Four of these share the current of a 500 A, 500 V fuse, so one carries 125 A. It must hold 156 A, open slowly at 200 A, and in a short circuit break its circuit in quartz sand before the current peaks. Loss: at most 10 W at 125 A.

It spans two copper feet whose flat inner faces are 55.8 mm apart, and is spot-welded to both. Screw holes leave 29 mm of clear width on the feet. The next element is 8.5 mm away, and the weld tabs must keep clear of it.

A 0.2 g dose of tin is melted onto it before assembly. The tin must stay close to the places that are to melt. In service the strip grows 0.09 mm against the feet, and that must not strain its weakest sections. Yearly need: 240,000.

Two kinds of fault have to melt one strip. For short circuits, 0.2 mm copper, 24 mm wide, has six rows of round 2.4 mm holes at 3 mm pitch. Each row leaves eight necks of 0.6 mm, 0.96 mm² in all, so 125 A makes 130 A/mm² there. Six rows give six arcs in series, about 118 V each at the 707 V peak.

For slow overloads the tin lies in a trough 0.6 mm deep between the two middle rows. Its edge is 0.45 mm from the holes, so molten tin works on the necks of both.

Two V-folds, 2 mm deep, flex with heat growth and spare the necks. The ends turn up into 6.5 mm tabs, which leave 2 mm to the next strip.

A progressive die makes everything from one strip of copper. Loss is estimated at 7 W. That and the neck pattern need testing.

The model, in FreeCAD:

```python
"""Fuse element. Lies along y with its welding tabs and expansion folds up and its solder trough down."""

import math

import FreeCAD as App
import Part
from FreeCAD import Vector

LUG_GAP = 63  # between the inner faces of the fuse's two end plates, which carry the feet
PANEL_H = 0.4
FOOT_T = 4
STRIP_W = 24
STRIP_T = 0.2
STRIP_R = 0.4
TAB_L = 6.5
NECKS, NECK_HOLE_D, ROWS, ROW_FIRST, ROW_PITCH = 8, 2.4, 6, 3, 8.5  # necks of 0.6, 0.96 mm2 a row in all
TROUGH_L, TROUGH_W, TROUGH_H = 21.5, 1.5, 0.6  # the tin lies along all necks of both middle rows
VEE_H = 2  # expansion folds, which keep heat growth and length tolerance off the necks
PLATE_Z = LUG_GAP / 2
FOOT_Z = PLATE_Z + PANEL_H - FOOT_T
VEE_Y = ROW_FIRST + 1.5 * ROW_PITCH
HOLE_XS = [(i / NECKS - 0.5) * STRIP_W for i in range(NECKS + 1)]
ROW_YS = [i * (ROW_FIRST + j * ROW_PITCH) for i in (-1, 1) for j in range(ROWS // 2)]
STRIP_HALF = [  # y, z of the corners of the strip's middle line
    (VEE_Y - VEE_H, STRIP_T / 2), (VEE_Y, STRIP_T / 2 + VEE_H), (VEE_Y + VEE_H, STRIP_T / 2),
    (FOOT_Z - STRIP_T / 2, STRIP_T / 2), (FOOT_Z - STRIP_T / 2, TAB_L)]


def rounded_wire(points, radius):
    """A polyline with all corners between its ends rounded."""
    edges = []
    start = points[0]
    for before, corner, after in zip(points, points[1:], points[2:]):
        u = (before - corner).normalize()
        v = (after - corner).normalize()
        half = u.getAngle(v) / 2
        setback = radius / math.tan(half)
        middle = corner + (u + v).normalize() * (radius / math.sin(half) - radius)
        arc_start, arc_end = corner + u * setback, corner + v * setback
        edges.append(Part.LineSegment(start, arc_start).toShape())
        edges.append(Part.Arc(arc_start, middle, arc_end).toShape())
        start = arc_end
    edges.append(Part.LineSegment(start, points[-1]).toShape())
    return Part.Wire(edges)


def rounded_rectangle(width, length, radius, z):
    x, y = width / 2, length / 2
    corners = [(0, -y), (x, -y), (x, y), (-x, y), (-x, -y), (0, -y)]
    return rounded_wire([Vector(px, py, z) for px, py in corners], radius)


def emboss(width, length, radius, height):
    """A pressed pad with walls at 45 degrees, by the sizes of its flat top."""
    bottom = rounded_rectangle(width + 2 * height, length + 2 * height, radius + height, 0)
    top = rounded_rectangle(width, length, radius, height)
    return Part.makeLoft([bottom, top], True, True)


trough = emboss(TROUGH_L, TROUGH_W, TROUGH_H, TROUGH_H).rotated(Vector(0, 0, 0), Vector(1, 0, 0), 180)

path = rounded_wire(
    [Vector(0, y, z) for y, z in STRIP_HALF[::-1]] + [Vector(0, -y, z) for y, z in STRIP_HALF],
    STRIP_R + STRIP_T / 2)
end_y, end_z = STRIP_HALF[-1]
section = Part.makePlane(STRIP_W, STRIP_T, Vector(-STRIP_W / 2, end_y - STRIP_T / 2, end_z)).OuterWire
element = path.makePipeShell([section], True, False)

element = element.fuse(trough).removeSplitter()
element = element.cut(trough.translated(Vector(0, 0, STRIP_T)))
holes = [Part.makeCylinder(NECK_HOLE_D / 2, 3 * STRIP_T, Vector(x, y, -STRIP_T)) for x in HOLE_XS for y in ROW_YS]
element = element.cut(holes).removeSplitter()

result = element
Part.show(result)
```
